What it does: holds a micro gearmotor down on the chassis plate of a small tracked robot. A track sprocket overhangs on the motor's shaft.

- Datum: the gearbox's front face, the plate's top, and the motor's centreline.
- Motor: 12 wide, 10 high, lying flat on the plate. The gearbox runs 9 back, and the can ends at 24. The gearbox is open-sided, with 0.8 plates at its front, at 4.8 to 5.6, and at its rear.
- The 1.6 thick plate begins 1 behind the gearbox face.
- A post's flat face stands 12.95 to one side of the centreline, 14 back.
- Loads: 46 N upward on the clamp near the front of the gearbox; 0.19 N·m when the motor stalls.
- The motor must not slide along its shaft.
- All sizes in mm. 1,000 a year, indoors.

At 1,000 a year a small injection mould pays, and ABS lets one piece be saddle, nut holder and spring.

The saddle covers the gearbox and the front of the can, from 1 to 12.5 mm back, with walls and roof about 1.3 mm thick. A 4 mm wide pad under the roof stands 0.1 mm proud. The screws spring the roof by that much, then seat the ears on the plate, so the motor is gripped. Two 1 mm ribs hang 0.7 mm below the roof, so with the pad between they reach about 0.6 mm into the gearbox either side of its middle plate and stop it sliding.

The 2 mm thick ears reach 12.45 mm from the centreline, clear of the post. Their M2 screws are 18.5 mm apart and 15.5 mm back. Pockets of 4.15 mm keep the 4 mm nuts from turning.

The upward load bends the clamp between saddle and screws, so 1.1 mm gussets tie the nut boxes to the saddle. Their strength at 46 N is still to be tested.

CAD program (CadQuery, mm):

```python
"""Motor clamp."""

import math
import cadquery as cq

DRAFT = 1
MOTOR_W = 12
MOTOR_H = 10
GEARBOX_L = 9
MOTOR_PLATE = 0.8
MOTOR_MID_PLATE = 5.6
CLAMP_SQUEEZE, CLAMP_PAD_W = 0.1, 4  # a pad under the roof lies on the gearbox; 20 N spring the roof so far that the ears seat on the deck
CLAMP_WALL, CLAMP_RIB, CLAMP_PITCH, CLAMP_SCREW_BACK, NUT_POCKET = 1.3, 1, 18.5, 15.5, 4.15
SADDLE_FROM, SADDLE_TO, EAR_TO, EAR_W, EAR_T, NUT_BOX_L, NUT_BOX_H = 1, 12.5, 20, 6.4, 2, 8.4, 5
EAR_FROM, GUSSET_T, GUSSET_BACK = 3, 1.1, 4  # gussets tie the nut boxes to the saddle
CLEAR = {2: 2.2, 2.5: 2.8, 3: 3.2}
NUT = {2: (4, 1.6), 3: (5.5, 2.4)}
SIDES = (-1, 1)


def trapezoid(x, width, height, draft):
    """Corners of a trapezoid that stands on y = 0, centred on x; its sides lean in by the draft."""
    low, high = width / 2, width / 2 - height * math.tan(math.radians(draft))
    return [(x - low, 0), (x + low, 0), (x + high, height), (x - high, height)]


def rounded_rects(points, z, width, length, radius):
    """Rectangles with round corners, centred on the points at height z, ready to extrude."""
    return (
        cq.Workplane("XY", origin=(0, 0, z))
        .pushPoints(points)
        .rect(width - 2 * radius, length - 2 * radius)
        .offset2D(radius)
    )


def clamp_tunnel():
    """The motor's room, less the pad that presses on it and the two ribs that take the gearbox's middle plate between them."""
    half = MOTOR_W / 2 + 0.05
    room = (
        cq.Workplane("XZ", origin=(0, SADDLE_TO + 0.5, 0))
        .polyline(trapezoid(0, 2 * half + 0.2, MOTOR_H, math.degrees(math.atan(0.1 / MOTOR_H))))
        .close()
        .extrude(SADDLE_TO + 0.5)
    )
    pad = cq.Workplane("XY", origin=(0, 0, MOTOR_H - CLAMP_SQUEEZE)).box(
        CLAMP_PAD_W, 2 * GEARBOX_L, CLAMP_SQUEEZE, centered=(True, True, False)
    )
    ribs = (
        cq.Workplane("XY", origin=(0, MOTOR_MID_PLATE - MOTOR_PLATE / 2, MOTOR_H - 0.7))
        .pushPoints([(0, side * (MOTOR_PLATE + CLAMP_RIB + 0.3) / 2) for side in SIDES])
        .rect(MOTOR_W / 2, CLAMP_RIB)
        .extrude(0.7)
    )
    return room.cut(pad).cut(ribs)


def clamp_gusset(x, *outline):
    """A wall with draft on both faces; its outline is seen from the side."""
    side_view = cq.Workplane("YZ").polyline(outline).close().extrude(CLAMP_PITCH, both=True)
    return (
        cq.Workplane("XZ", origin=(0, EAR_TO, 0))
        .polyline(trapezoid(x, GUSSET_T, MOTOR_H, DRAFT / 2))
        .close()
        .extrude(EAR_TO)
        .intersect(side_view)
    )


def clamp_hull():
    """The clamp's outside: z = 0 on the deck, y = 0 at the gearbox's face, +y toward the motor."""
    half, height, shut = MOTOR_W / 2 + CLAMP_WALL, MOTOR_H + CLAMP_WALL, 3
    box, wall = EAR_TO - NUT_BOX_L, (EAR_W + NUT_POCKET) / 4  # a nut box's front, and the middle of its side walls
    outer = [(EAR_FROM + 1, 0), (box + 1, 0), (box + 1, NUT_BOX_H), (box, NUT_BOX_H), (EAR_FROM + 1, EAR_T)]  # runs on beside the saddle
    inner = [(box, NUT_BOX_H - 1), (SADDLE_TO + GUSSET_BACK, NUT_BOX_H - 1), (SADDLE_TO + GUSSET_BACK, NUT_BOX_H), (box, NUT_BOX_H + GUSSET_BACK)]  # rises to it
    gussets = [clamp_gusset(side * (CLAMP_PITCH / 2 + out * wall), *outline) for side in SIDES for out, outline in zip(SIDES, (inner, outer))]

    def on_ears(y):
        return [(side * CLAMP_PITCH / 2, y) for side in SIDES]

    side_view = (
        cq.Workplane("YZ")
        .polyline(trapezoid((SADDLE_FROM + SADDLE_TO) / 2, SADDLE_TO - SADDLE_FROM, height + 1, shut))
        .close()
        .extrude(MOTOR_W, both=True)
    )
    hull = (
        cq.Workplane("XZ", origin=(0, SADDLE_TO, 0))
        .polyline(trapezoid(0, 2 * half + 0.4, height, DRAFT))
        .close()
        .extrude(SADDLE_TO - SADDLE_FROM)
        .edges("|Y and >Z")
        .fillet(CLAMP_WALL)
        .intersect(side_view)
    )
    ears = rounded_rects(on_ears((EAR_FROM + EAR_TO) / 2), 0, EAR_W, EAR_TO - EAR_FROM, 0.8).extrude(EAR_T)
    nut_boxes = rounded_rects(on_ears(EAR_TO - NUT_BOX_L / 2), EAR_T, EAR_W, NUT_BOX_L, 0.8).extrude(
        NUT_BOX_H - EAR_T, taper=DRAFT / 2
    )
    hull = hull.union(ears).union(nut_boxes)
    for gusset in gussets:
        hull = hull.union(gusset)

    holes = (
        cq.Workplane("XY", origin=(0, 0, -1))
        .pushPoints(on_ears(CLAMP_SCREW_BACK))
        .circle(CLEAR[2] / 2)
        .extrude(height + 2)
    )
    hull = hull.cut(holes)

    # pockets that keep the M2 nuts from turning
    corner = NUT_POCKET / 2 / math.cos(math.radians(30))
    hexagon = [(corner * math.cos(math.radians(a)), corner * math.sin(math.radians(a))) for a in range(30, 390, 60)]
    nut = cq.Workplane("XY").polyline(hexagon).close().extrude(NUT[2][1])
    for x, y in on_ears(CLAMP_SCREW_BACK):
        hull = hull.cut(nut.translate((x, y, EAR_T)))
    pockets = rounded_rects(
        on_ears(EAR_TO - NUT_BOX_L / 2), EAR_T + NUT[2][1], NUT_POCKET, NUT_BOX_L - 2.2, 0.4
    ).extrude(NUT_BOX_H, taper=-DRAFT / 2)
    # a notch for the tweezers
    notches = cq.Workplane("XY", origin=(0, 0, NUT_BOX_H)).pushPoints(on_ears(EAR_TO)).box(2, 4, 2.4)
    return hull.cut(pockets).cut(notches)


hull, tunnel = clamp_hull(), clamp_tunnel()
result = hull.cut(tunnel)
```
